- Holds an electromagnet on a still steel block, and limits the travel of the deck that the magnet shakes.
- Datum: centre of the magnet's pole face; x rearward, y up. The mounting plane is the block's side, 12.5 mm from the magnet's mid-plane.
- Block: top edge at y −24; M4 threads at (−43, −34) and (7, −34).
- Core: M3 screws at (24.5, ±17.5), on 5 mm spacers.
- Coil: fills x 0.5 to 21, y ±13.6, and sticks 1.6 mm through the mounting plane.
- Deck: carries an 8 mm round buffer at (13, 33). It may move 0.45 mm each way along x, and also moves 0.16 mm up and down. The fitter must be able to centre this play within ±1 mm.
- A cover lies 6.5 mm outside the mounting plane; M4 heads with washers take 3 mm.
- Loads: 0.14 kg of magnet, and knocks from the 0.58 kg deck.
- Dry; 300 a year.

One flat plate can hold the core and stop the deck, which keeps both in step when it is moved. I laser cut it from mild steel, tap the core's two M3 holes and zinc plate it.

The sheet is 3 mm thick. With 3 mm of screw head and washer it ends 0.5 mm short of the cover; 4 mm sheet would foul it.

The stop is a slot 8.9 mm wide around the 8 mm buffer, which gives the 0.45 mm each way. It is 11.9 mm high, so the deck's rise and fall never touches it. At least 4 mm of steel surrounds it at the top edge to take knocks.

The two M4 holes are slots with 2 mm of travel along x. The fitter slides the plate until the buffer sits in the middle of its slot, then tightens the screws.

A window of 24 × 29 mm lets the coil through with 0.9 mm above and below. Without it the coil would hit the plate, as it sticks 1.6 mm past the mounting plane.

The model, in FreeCAD:

```python
"""Magnet bracket: x and y as in the brief; z counts from the plate's outer face towards the magnet, so the mounting plane is z = 3."""

import FreeCAD as App
import Part
from FreeCAD import Vector

CLEAR = {3: 3.4, 4: 4.5, 5: 5.5}
LEG = 7
BRACKET_T, BRACKET_TRAVEL, BRACKET_SLOTS = 3, 2, ((-43, -34), (7, -34))
BRACKET_OUTLINE = [(-52, -43), (15, -43), (32, -26), (32, 43), (0, 43), (-52, -26)]
LIMIT_X = 13
LIMIT_Y = 33
LIMIT_PLAY = 0.45
LIMIT_SLOT = 3
BUFFER_D = 8
SIDES = (-1, 1)


def pairs(places, pitch):
    return [p + Vector(0, s * pitch / 2, 0) for p in places for s in SIDES]


CORE_HOLES = pairs([Vector(3.5 * LEG, 0, 0)], 5 * LEG)


def round_corners(prism, radius):
    upright = [e for e in prism.Edges if e.BoundBox.ZLength > BRACKET_T / 2]
    return prism.makeFillet(radius, upright)


def slot(x, y, separation, d, rotation=0):
    h, r = separation / 2, d / 2
    outline = Part.Wire([
        Part.LineSegment(Vector(-h, -r, 0), Vector(h, -r, 0)).toShape(),
        Part.Arc(Vector(h, -r, 0), Vector(h + r, 0, 0), Vector(h, r, 0)).toShape(),
        Part.LineSegment(Vector(h, r, 0), Vector(-h, r, 0)).toShape(),
        Part.Arc(Vector(-h, r, 0), Vector(-h - r, 0, 0), Vector(-h, -r, 0)).toShape(),
    ])
    solid = Part.Face(outline).extrude(Vector(0, 0, BRACKET_T))
    solid.Placement = App.Placement(Vector(x, y, 0), App.Rotation(Vector(0, 0, 1), rotation))
    return solid


points = [Vector(x, y, 0) for x, y in BRACKET_OUTLINE]
plate = Part.Face(Part.makePolygon(points + points[:1])).extrude(Vector(0, 0, BRACKET_T))
bracket = round_corners(plate, BRACKET_T)

# window for the coil
width, height = 3 * LEG + 3, 4 * LEG + 1
window = Part.makeBox(width, height, BRACKET_T, Vector(1.5 * LEG - width / 2, -height / 2, 0))
cuts = [round_corners(window, 2)]
# let the fitter centre the limit slot on the deck's buffer
cuts += [slot(x, y, BRACKET_TRAVEL, CLEAR[4]) for x, y in BRACKET_SLOTS]
# limits the stroke
cuts.append(slot(LIMIT_X, LIMIT_Y, LIMIT_SLOT, BUFFER_D + 2 * LIMIT_PLAY, rotation=90))
cuts += [Part.makeCylinder(3 / 2, BRACKET_T, p) for p in CORE_HOLES]

result = bracket.cut(cuts)
Part.show(result)
```
